Each small air gripper in a 32-position tool hangs from a bar by its own bracket and must be exchangeable on site without realigning. That makes 320 brackets a year.

Datum: the station's M4 thread at the bar's underside; x along the bar, z up, in mm.

- Bar: a bore 7 wide and 2 deep round the thread, and a straight edge at y -7.5, 2.5 high. The nearest station is 25 away, on either side.
- Gripper: axis at (-4.5, -17.5), body 20 x 10, turned 30 degrees clockwise seen from above. Its back face lies 5 behind the axis. At z -8 it has two M2.5 threads, 12 apart, each in a centring sleeve 4 wide and 1.5 high.
- Below z -13 the back face stays free for a switch's clamp screw.
- Load: 3.5 N down, and 1.3 N sideways at z -94.
- Oily machine hall.

Position and angle must come from the metal, since nobody realigns a gripper on site. A pilot of 6.96 mm, 1.5 high, centres the bracket in the bar's bore. A shoulder 2.5 mm high and 21 mm long lies along the bar's edge with 0.03 mm of play and stops it turning. One screw is then enough.

The plate is 4 mm thick and 21.2 mm wide, which leaves 3.8 mm to the next bracket. Its front edge follows the 30 degree line of the gripper's back. There a tab 19 mm wide and 4 thick hangs to z -12, clear of the switch. Two reamed seats, 4.02 mm wide and 1.8 deep, take the sleeves.

The sideways load bends the tab's root with 1.3 × 90 = 117 N mm, which is 2.3 MPa on 19 x 4 mm. 6061-T6 is ample. It is milled with pilot, shoulder and gripper face in one clamping, so that their angle doesn't depend on a second set-up.

The part in FreeCAD (millimetres):

```python
"""Gripper bracket."""

import math
import FreeCAD as App
import Part
from FreeCAD import Vector

SIDES = (-1, 1)
CLEAR = {2.5: 2.9, 3: 3.4, 4: 4.5, 6: 6.6}  # clearance holes, ISO 273 medium
LEAD_IN = 0.3
PAIR_PITCH = 25
GRIPPER_TURN = -30
GRIPPER_OFFSET = (-4.5, -17.5, 7.5)  # the middle of its top, from the bracket's seat under the bar
FOOT_W = 15
BAR_FLANGE_T = 2.5
PILOT_D = 7
PILOT_H = 1.5
PILOT_PLAY = 0.04
BRACKET_T, BRACKET_RIGHT, BRACKET_BACK, SHOULDER_PLAY = 4, 11, 7, 0.03
TAB_W, TAB_T, TAB_H, SLEEVE_SEAT_D, SLEEVE_SEAT_DEEP = 19, 4, 12, 4.02, 1.8  # the seats are reamed
BODY_T = 10
FIX_PITCH = 12
FIX_Z = -15.5


def outline(corners):
    """A face through corners, at z = 0."""
    points = [Vector(c.x, c.y, 0) for c in corners]
    return Part.Face(Part.makePolygon(points + points[:1]))


ON_BRACKET = App.Placement(Vector(*GRIPPER_OFFSET), App.Rotation(Vector(0, 0, 1), GRIPPER_TURN))


def on_bracket(x, y, z=0):
    """A point of the gripper in the bracket's coordinates."""
    return ON_BRACKET.multVec(Vector(x, y, z))


def bracket_outline():
    left, right = (on_bracket(s * TAB_W / 2, BODY_T / 2) for s in SIDES)
    rise = (BRACKET_RIGHT - right.x) / math.tan(math.radians(-GRIPPER_TURN))
    return outline([left, right, Vector(BRACKET_RIGHT, right.y + rise, 0),
                    Vector(BRACKET_RIGHT, BRACKET_BACK, 0), Vector(left.x, BRACKET_BACK, 0)])


def bracket_tab():
    return outline([on_bracket(s * TAB_W / 2, BODY_T / 2 + t * TAB_T) for s, t in ((-1, 0), (1, 0), (1, 1), (-1, 1))])


shape, tab = bracket_outline(), bracket_tab()

bracket = shape.translated(Vector(0, 0, -BRACKET_T)).extrude(Vector(0, 0, BRACKET_T + BAR_FLANGE_T))
back_corners = [e for e in bracket.Edges
                if e.CenterOfMass.y > BRACKET_BACK - 0.01 and e.BoundBox.ZLength > 1]
bracket = bracket.makeFillet(2, back_corners)

# leaves the shoulder that squares it on the bar's edge
bracket = bracket.cut(Part.makeBox(2 * PAIR_PITCH, 2 * FOOT_W, BAR_FLANGE_T,
                                   Vector(-PAIR_PITCH, -FOOT_W / 2 - SHOULDER_PLAY, 0)))

pilot = Part.makeCylinder((PILOT_D - PILOT_PLAY) / 2, PILOT_H)
pilot = pilot.makeChamfer(LEAD_IN, [e for e in pilot.Edges if e.CenterOfMass.z > PILOT_H - 0.01])

bracket = bracket.multiFuse([tab.extrude(Vector(0, 0, -TAB_H)), pilot]).removeSplitter()

holes = [Part.makeCylinder(CLEAR[4] / 2, 2 * TAB_H, Vector(0, 0, -TAB_H))]
into_tab = ON_BRACKET.Rotation.multVec(Vector(0, 1, 0))
for s in SIDES:
    seat = on_bracket(s * FIX_PITCH / 2, BODY_T / 2, FIX_Z)
    holes.append(Part.makeCylinder(CLEAR[2.5] / 2, TAB_T, seat, into_tab))
    holes.append(Part.makeCylinder(SLEEVE_SEAT_D / 2, SLEEVE_SEAT_DEEP, seat, into_tab))  # for the gripper's centring sleeves
for hole in holes:
    bracket = bracket.cut(hole)

result = bracket
Part.show(result)
```
